Under a toy's swivelling drive turret, a cover must hold the axle in its downward-open seats and keep hair off the gear; it carries little more than the axle's weight when the toy is lifted. With the floor at z = 0 and the turret's axis at x = y = 0 (mm), the axle runs along x at z = 8 in bearings 2.7 across at x = ±7.1 to 8.3, with wheels 16 across and 3 wide at x = ±10.5 and a gear of radius 4.95 between x = 2.2 and 4.4. The turret's mouth is 32.3 across at z = 4.2, two bosses with 1.6 mm pilots end at (0, ±8.3), z = 6.1, nothing may come closer to the floor than 1.5, and output is 100,000 a year.

The gear decides this part: it reaches down to z = 3.05, with the floor not far below. I let the cover down in steps, so that only what must be low is low. A 31.9 mm disc lies at z = 4.2, a round-ended step at 3.1, and a 15 × 9 mm hump at 1.8. The hump's floor is 1.05 mm thick and clears the gear by 0.2. The mouth of its hollow is chamfered by 0.5 mm for the gear's rim.

ABS, injection moulded, suits such a lightly loaded shape. Two slots of 3.8 × 16.2 mm let the wheels through with 0.4 mm each side. Two small blocks rise to z = 6.6 under the bearings and close their seats.

The screws sit in 4.2 mm wells, deep enough to keep their heads above the step's face. One edge of the disc is flat, to leave room for the mould's gate.

The model, in build123d:

```python
"""Axle cover."""

import math
from build123d import *

DRAFT = 0.7
LEAN = math.tan(math.radians(DRAFT))
GATE_ROOM = 0.8  # kept free in front of a gate, whose vestige stands up to 0.5 proud
LEAD = 0.3  # lead-in of bores and spigots
EYELET_D = 2.7
EYELET_SEAT = EYELET_D + 0.05  # each lies captive between its seat and a wheel's hub
SMALL_HOLE = 2.3
TURRET_D = 35
TURRET_Z = 4.2
TURRET_WALL = 1.4
TRACK, TYRE_W = 21, 3
WHEEL_D = 16
AXLE_Z = WHEEL_D / 2
CHEEK_X = 7.6
COVER_T = 1.2
COVER_SCREW_Y = 8.3
STEP_W, STEP_D, STEP_Z = 21.5, 28.5, 3.1
HUMP_W, HUMP_L, HUMP_Z = 15, 9, 1.8
HUMP_RELIEF = 0.5  # the mouth of the hump's hollow is chamfered, to clear the axle crown's rim
COVER_GATE_Y = TURRET_D / 2 - TURRET_WALL - GATE_ROOM  # a flat on the cover's rim takes the gate
CENTRE = [(0, 0)]
AXLE_SCREWS = [(0, COVER_SCREW_Y), (0, -COVER_SCREW_Y)]


def turned(outline, places=CENTRE, mode=Mode.ADD):
    """An outline of (radius, z), revolved about an upright axis at each place."""
    with BuildSketch(Plane.XZ) as section:
        Polygon(*outline, align=None)
    body = revolve(section.sketch, Axis.Z, mode=Mode.PRIVATE)
    with Locations(*places):
        add(body, mode=mode)


def post(places, root, tip, d, mode=Mode.ADD, lead=0):
    """A drafted round post, d across at its tip."""
    r, back = d / 2, math.copysign(lead, root - tip)
    nose = [(r, tip + back), (r - lead, tip)] if lead else [(r, tip)]
    turned([(0, root), (r + LEAN * abs(tip - root), root), *nose, (0, tip)], places, mode)


def bore(places, mouth, end, d, lead=LEAD, draft=0):
    """A pin hole, d across behind the lead-in at its mouth."""
    r = d / 2
    entry = [(r + lead, mouth), (r, mouth + math.copysign(lead, end - mouth))] if lead else [(r, mouth)]
    turned([(0, mouth), *entry, (r - abs(end - mouth) * math.tan(math.radians(draft)), end), (0, end)], places, Mode.SUBTRACT)


def block(area, root, tip, corner=0, mode=Mode.ADD, lean=DRAFT):
    """A drafted block on the area (x0, x1, y0, y1) at its root."""
    x0, x1, y0, y1 = area
    with BuildSketch(Plane.XY.offset(root)) as plan:
        with Locations(((x0 + x1) / 2, (y0 + y1) / 2)):
            RectangleRounded(x1 - x0, y1 - y0, corner) if corner else Rectangle(x1 - x0, y1 - y0)
    extrude(plan.sketch, tip - root, taper=lean, mode=mode)


def grown(area, by):
    return area[0] - by, area[1] + by, area[2] - by, area[3] + by


def cover_step(root, tip, inset=0, mode=Mode.ADD):
    """The round-ended step under the axle cover, or its hollow."""
    with BuildSketch(Plane.XY.offset(root)) as plan:
        Circle(STEP_D / 2 - inset)
        Rectangle(STEP_W - 2 * inset, STEP_D, mode=Mode.INTERSECT)
    extrude(plan.sketch, tip - root, mode=mode)


top, hump = TURRET_Z + COVER_T, (-HUMP_W / 2, HUMP_W / 2, -HUMP_L / 2, HUMP_L / 2)
with BuildPart() as cover:
    post(CENTRE, TURRET_Z, top, TURRET_D - 2 * TURRET_WALL - 0.3, lead=LEAD)
    cover_step(TURRET_Z, STEP_Z)
    block(hump, STEP_Z, HUMP_Z, 1)
    cover_step(top, STEP_Z + COVER_T, COVER_T, Mode.SUBTRACT)  # hollows the step
    block(grown(hump, -1.1), STEP_Z + COVER_T, HUMP_Z + 1.05, 0.4, Mode.SUBTRACT)
    chamfer(cover.edges(Select.LAST).group_by(Axis.Z)[-1], HUMP_RELIEF)
    block((-8, 8, COVER_GATE_Y, TURRET_D / 2), TURRET_Z, top, mode=Mode.SUBTRACT, lean=0)
    post(AXLE_SCREWS, STEP_Z + 0.5, top + 0.7, 6.2)
    post(AXLE_SCREWS, STEP_Z, top - 0.5, 4.2, Mode.SUBTRACT)
    bore(AXLE_SCREWS, top - 0.5, top + 0.7, SMALL_HOLE, 0)
    for side in (-1, 1):
        x = side * CHEEK_X
        block((x - 0.6, x + 0.6, -1.2, 1.2), STEP_Z + COVER_T, AXLE_Z - EYELET_SEAT / 2 - 0.02)  # closes the eyelet's seat
        x = side * TRACK / 2
        block((x - TYRE_W / 2 - 0.4, x + TYRE_W / 2 + 0.4, -8.1, 8.1), top, STEP_Z, 0.8, Mode.SUBTRACT)

result = cover.part
```
